Inside a toy robot's torso, one part shuts five servos into the back housing and carries the circuit board in front of them. Datum: torso centre; x to the left, y backward, z up, mm.

Requirements:
- Servo fronts lie at y 2.9; each may push forward with 11 N.
- The housing offers two posts, 5.3 across, at (±39.8, 0), ending at y −0.5, and bosses for 2 mm screws at (±25.4, 33) and (±37.5, −28.5), ending at y 2.9.
- Board: rear face at y −3.1, 2.2 mm screws at (±30, ±22.5). Plugs are pushed onto it by hand along z −29.5, x −22.5 to 22.5.
- Two wired plugs, 9.8 × 4.5 and 7.3 × 5.75, must pass through near (32, −13).
- Twenty-one servo wires, 1.1 thick, come forward at the bottom centre.
- Room: x ±40 at z 36, ±45 at z −43; z −49 to 38; lower corners rounded by 18.
- Fitted from the front with a screwdriver. 3,000 a year.

The plate is a flat ABS moulding, 1.7 mm thick, with its rear face at y 2.9. It lies on the servos' fronts and the screw bosses together, and four screws hold it against the servos' push.

Half-round notches in its two side edges, 5.6 mm across, fit the inboard halves of the housing's posts with 0.15 mm of play, so the plate is located before any screw goes in. Four posts, 4.3 mm tall and 5 mm across at the tip, bring the board to y −3.1. A rib 28 mm long stands beside the middle of the plug row and bears the push of a pupil's thumb, which would otherwise bend the board between its posts.

A 9.2 mm hole runs on inboard as a slot 7 mm high. Together they are 13.6 mm long, enough for both plugs, so the housing can be wired beforehand. A like round hole at x −34.8 has no wire to pass. The servo wires come through a notch 12 mm wide and 6.5 mm deep in the lower edge. All openings run along y, and the mould needs no slides.

The part in build123d (millimetres):

```python
"""Chassis plate."""

import math
from build123d import *

AXES_Y = 9
SERVO_WIDTH = 12.2
RIB = 1.2
SMALL, BOARD_SCREW, MEDIUM, LARGE = 2, 2.2, 2.3, 2.6
CLEARANCE = {SMALL: 2.3, BOARD_SCREW: 2.6, MEDIUM: 2.6, LARGE: 2.9}
PILOT = {SMALL: 1.65, BOARD_SCREW: 1.8, MEDIUM: 1.9, LARGE: 2.15}
TUBE_X = 39.8
TUBE_BOSS = 5.3
PLATE_FRONT, PLATE_BACK = 1.2, AXES_Y - SERVO_WIDTH / 2
PLATE_TOP, PLATE_BOTTOM = (38.2, 36), (42, -43)
PLATE_SCREWS = [(side * x, z) for x, z in ((25.4, 33), (37.5, -28.5)) for side in (-1, 1)]
PLATE_PLAY = 0.15  # on the housing's posts, which locate the plate
WIRE_HOLE_X, WIRE_HOLE_Z, WIRE_HOLE = 34.8, -13.3, 9.2
WIRE_SLOT = 9, 7  # runs on from the hole under the board, so that a JST PHR-4 and an XHP-2 plug pass
LEAD_NOTCH = 12, 6.5
BOARD_THICK = 1.6
BOARD_FRONT = -4.7
BOARD_BACK = BOARD_FRONT + BOARD_THICK
BOARD_SCREWS = [(x, z) for z in (22.5, -22.5) for x in (-30, 30)]
HEADER_Z = -29.5


def slope(degrees):
    return math.tan(math.radians(degrees))


def rod(tip, root, d, draft=0):
    """A round boss or core pin, d across at its tip and growing toward its root."""
    run = Vector(root) - Vector(tip)
    plane = Plane(tip, z_dir=run)
    if not draft:
        return Solid.make_cylinder(d / 2, run.length, plane)
    return Solid.make_cone(d / 2, d / 2 + run.length * slope(draft), run.length, plane)


def rib(xs, ys, zs, along, draft=0.6):
    """A rib or core blade. Along its axis the pair is (tip, root); the other pairs hold at the tip."""
    spans, k = [xs, ys, zs], "XYZ".index(along)
    ends = []
    for level, grow in zip(spans[k], (0, abs(spans[k][1] - spans[k][0]) * slope(draft))):
        (a0, a1), (b0, b1) = [(min(s) - grow, max(s) + grow) for s in (spans[(k + 1) % 3], spans[(k + 2) % 3])]
        corners = [(level, a, b) for a, b in ((a0, b0), (a1, b0), (a1, b1), (a0, b1))]
        ends.append(Wire.make_polygon([c[-k:] + c[:-k] for c in corners]))
    return Solid.make_loft(ends, ruled=True)


with BuildPart() as plate:
    with BuildSketch(Plane.XZ.offset(-PLATE_BACK)) as outline:
        (top_x, top_z), (bottom_x, bottom_z) = PLATE_TOP, PLATE_BOTTOM
        Polygon((-bottom_x, bottom_z), PLATE_BOTTOM, PLATE_TOP, (-top_x, top_z), align=None)
        fillet(outline.vertices().group_by(Axis.Y)[-1], 4)
        fillet(outline.vertices().group_by(Axis.Y)[0], 9)
        with Locations((-TUBE_X, 0), (TUBE_X, 0)):
            Circle(TUBE_BOSS / 2 + PLATE_PLAY, mode=Mode.SUBTRACT)
        with Locations((-WIRE_HOLE_X, WIRE_HOLE_Z), (WIRE_HOLE_X, WIRE_HOLE_Z)):
            Circle(WIRE_HOLE / 2, mode=Mode.SUBTRACT)
        with Locations((WIRE_HOLE_X - WIRE_SLOT[0] / 2, WIRE_HOLE_Z)):
            RectangleRounded(*WIRE_SLOT, 1, mode=Mode.SUBTRACT)
        with Locations((0, bottom_z)):
            RectangleRounded(LEAD_NOTCH[0], 2 * LEAD_NOTCH[1], 1.5, mode=Mode.SUBTRACT)
        with Locations(PLATE_SCREWS):
            Circle(CLEARANCE[SMALL] / 2, mode=Mode.SUBTRACT)
    extrude(amount=PLATE_BACK - PLATE_FRONT)
    add([rod((x, BOARD_BACK, z), (x, PLATE_FRONT, z), 5, 1) for x, z in BOARD_SCREWS])
    add(rib((-14, 14), (BOARD_BACK, PLATE_FRONT), (HEADER_Z + 5, HEADER_Z + 5 + RIB), "Y", 1))  # bears the push on the plugs
    add([rod((x, PLATE_BACK, z), (x, BOARD_BACK, z), PILOT[BOARD_SCREW] - 0.05, 0.5) for x, z in BOARD_SCREWS], mode=Mode.SUBTRACT)

result = plate.part
```
